A pump's yoke slides on two upright rods through PTFE-lined bushes of 7.05 mm bore, two on each rod with their centres 56 mm apart, in a laboratory where buffer may splash; 480 rods are needed a year. Measured up from the top of a plastic manifold, each rod's foot stands in a plain seat 14 mm deep, and its top enters a 7 mm deep seat in an aluminium bar whose underside is at 187 mm, where an M4 countersunk screw from above reaches 7 mm into the rod. The lower bush's centre travels from 51 to 111 mm, and if the drive stalls against blocked lines the two bushes put a couple of 10.75 N·m on the rod.

The bore of the bushes suggests 7 mm, and the stall case confirms it. Counting both ends as hinges 187 mm apart, the couple gives 57.5 N at each end. At the lower bush, 111 mm up, that makes 6.4 N·m and 190 MPa. Soft 303 yields at about 240 MPa, so the rod holds with a modest margin. A 6 mm rod would see 300 MPa and bend.

Stainless 303 cuts easily and stands a splash of buffer that is soon wiped off. Its sulphur lets a salty splash pit it if left to dry, and pits would wear the bushes, so the rods are wiped after a spill. The bar is turned to length, tapped, then ground centreless, because the bushes need a straight, smooth surface. The length is 14 + 187 + 7 = 208 mm, with 0.5 mm chamfers that find the seats and spare the bushes.

Only the top is threaded, M4 and 10 mm deep. The foot is left plain, so that no screw's preload bears on the plastic, which would creep. Its seat, two diameters deep, holds it upright.

The model, in CadQuery:

```python
"""Guide rod. Screwed to the crossbar only. Its foot stands in a seat two diameters deep, so that no screw's preload bears on the manifold's plastic.

Drawn upright from its foot: z = 0 lies 14 mm below the manifold's top."""

import cadquery as cq

ROD_D = 7
ROD_L = 208
M, PITCH = 4, 0.7
DEPTH = 10

bar = (
    cq.Workplane("XY")
    .circle(ROD_D / 2)
    .extrude(ROD_L)
    .faces("<Z or >Z")
    .edges()
    .chamfer(0.5)
)

# A blind thread, with its core hole running on for the tap's lead.
core, run_on = M - PITCH, M / 2
bar = bar.faces(">Z").workplane(origin=(0, 0, ROD_L)).hole(M, DEPTH)
bar = bar.faces(">Z").workplane(origin=(0, 0, ROD_L)).hole(core, DEPTH + run_on)

result = bar
```
